The lid of our oil tank also carries the power unit. Datum: lid centre, x along the short side. It covers a rim of 300 x 380 mm with 10 mm corners, held by seven M6 screws at x -140, 0, 140 on y 180 and -180, and at (140, 0).

- Motor and pump, 19 kg, at (-36, 55): 140 mm flange, four M8 screws from below on a 115 mm circle, at 45 degrees to x. The pump hangs through the lid; its outlet reaches 43 mm from the axis.
- Pressure block at (-60, -112): 17 mm hose fitting down its middle, 10 mm return pipe 21 mm further toward -y, M6 screws 25 mm each side in x.
- Filter at (62, -50): 60 mm body, M6 screws 44 mm each side in x.
- Filler, M24 x 1.5, at (95, 130).

All seal on their faces. One per crane, 60 yearly.

Everything on this lid seals against its top, so it must be flat and stiff. A single 6 mm plate of S235, laser-cut, gives that without ribs or welding that would warp it.

The thickness also lets the small units screw straight into the plate: six turns of M6 for block and filter, four of M24 x 1.5 for the filler. No nuts are needed inside the tank.

The pump's hole is 90 mm, so the pump passes with its outlet fitted, 2 mm clear. The flange screws get 9 mm holes, with 8 mm of plate left between them and the opening. The fitting passes a 20 mm hole, the return pipe 11 mm and the filter 62 mm. Rim screws have 6.6 mm clearance holes. Paint is masked at the threads.

CAD program (build123d, mm):

```python
"""Tank lid."""

import math
from build123d import *

CLEAR = {3: 3.2, 4: 4.5, 5: 5.5, 6: 6.6, 8: 9, 10: 11, 12: 13.5}
TANK_L = 260
TANK_W = 340
RIM_OUT = 20
LID_T = 6
LID_L, LID_W = TANK_L + 2 * RIM_OUT, TANK_W + 2 * RIM_OUT
LID_SCREWS = [(i * (LID_L - RIM_OUT) / 2, j * (LID_W - RIM_OUT) / 2) for i in (-1, 0, 1) for j in (-1, 0, 1) if j or i > 0]
PUMP_AT = (-36, 55)
PUMP_HOLE = 90
B14_PCD = 115
RELIEF_AT = (-60, -112)
RELIEF_SCREWS = 50
RELIEF_HOLE = 20
RELIEF_PIPE_Y = -21
RELIEF_PIPE_D = 10
FILTER_AT, FILTER_HOLE, FILTER_SCREWS = (62, -50), 62, 88
FILLER_AT, FILLER_THREAD = (95, 130), 24


def polar(r, angle, centre=(0, 0)):
    return centre[0] + r * math.cos(math.radians(angle)), centre[1] + r * math.sin(math.radians(angle))


def ring_of(diameter, count, start=0):
    return [polar(diameter / 2, start + 360 * k / count) for k in range(count)]


def grid_of(across, along, centre=(0, 0)):
    return [(centre[0] + i * across / 2, centre[1] + j * along / 2) for i in ((-1, 1) if across else (0,)) for j in ((-1, 1) if along else (0,))]


def pierce(places, diameter):
    """Round holes in the sketch that is open."""
    with Locations(*places):
        Circle(diameter / 2, mode=Mode.SUBTRACT)


B14_SCREWS = ring_of(B14_PCD, 4, 45)

with BuildPart() as part:
    with BuildSketch():
        RectangleRounded(LID_L, LID_W, 10)
        pierce(LID_SCREWS, CLEAR[6])
        pierce([PUMP_AT], PUMP_HOLE)
        pierce([(PUMP_AT[0] + x, PUMP_AT[1] + y) for x, y in B14_SCREWS], CLEAR[8])
        pierce([RELIEF_AT], RELIEF_HOLE)
        pierce([(RELIEF_AT[0], RELIEF_AT[1] + RELIEF_PIPE_Y)], RELIEF_PIPE_D + 1)
        pierce([FILTER_AT], FILTER_HOLE)
        pierce([FILLER_AT], FILLER_THREAD)
        pierce(grid_of(RELIEF_SCREWS, 0, RELIEF_AT) + grid_of(FILTER_SCREWS, 0, FILTER_AT), 6)
    extrude(amount=LID_T)

result = part.part
```
